- Stiffens a loose floor lid while it is carried, and keeps it from sliding off its opening.
- The lid is a 6 mm aluminium plate, 418 × 1,222 mm, lying flat over an opening of 386 × 1,190 mm. It rests on all four edges, which take the weight of people.
- Datum: the lid's centre. Hand slots at 500 mm either way along it reach 55 mm to each side.
- One rib goes under each long side.
- With its ribs the lid weighs about 10 kg, and it is lifted by its slots.
- Damp, above wet sludge.
- 6 a year.

The floor's edges carry the people, so the rib only has to stop a long thin plate from flapping and to find the opening. A plain length of box section does both.

I choose 6063-T6, 30 × 30 × 2 mm. It welds to the aluminium lid and adds only about 0.7 kg. Its flat side makes a good guide, and at 30 mm deep it drops well into the opening before the lid lands.

At 1,184 mm long it leaves 3 mm to the opening at each end. Set with its outer face 190 mm from the lid's middle, it has 3 mm at the side too, so the lid can't creep off its 16 mm lap. Its inner face is then at 160 mm, far from the hand slots. The weld goes along that face only, for a 3 mm bead outside or at the ends would fill the gaps to the opening. Both ends are sawn square, and it needs no holes.

The model, in build123d:

```python
"""Lid rib. Two of them stiffen the floor lid, and locate it in the opening.

The rib runs along x from the origin, which is the middle of its one end, not the lid's centre.
"""

import math
from build123d import *

def tan(degrees):
    return math.tan(math.radians(degrees))


STIFFENER = (30, 30, 2, 0)
BAG = (352, 1156, 510)
BAG_RIM = (14, 8)
BAG_PLAY = 3
BAG_WAY = [side + 2 * (BAG_RIM[0] + BAG_PLAY) for side in BAG[:2]]
TRAP_RIB_L = BAG_WAY[1] - 2 * BAG_PLAY


def box_section(width, height, wall, radius):
    with BuildSketch() as section:
        if radius:
            RectangleRounded(width, height, radius)
            RectangleRounded(width - 2 * wall, height - 2 * wall, radius - wall, mode=Mode.SUBTRACT)
        else:
            Rectangle(width, height)
            Rectangle(width - 2 * wall, height - 2 * wall, mode=Mode.SUBTRACT)
    return section.sketch


section = STIFFENER
length = TRAP_RIB_L
start = (0, 0)
end = (0, 0)

with BuildPart() as tube:
    extrude(Plane.YZ.offset(-section[1]) * box_section(*section), length + 2 * section[1])
    split(bisect_by=Plane((0, 0, 0), z_dir=(1, -tan(start[0]), -tan(start[1]))), keep=Keep.TOP)
    split(bisect_by=Plane((length, 0, 0), z_dir=(1, -tan(end[0]), -tan(end[1]))), keep=Keep.BOTTOM)

result = tube.part
```
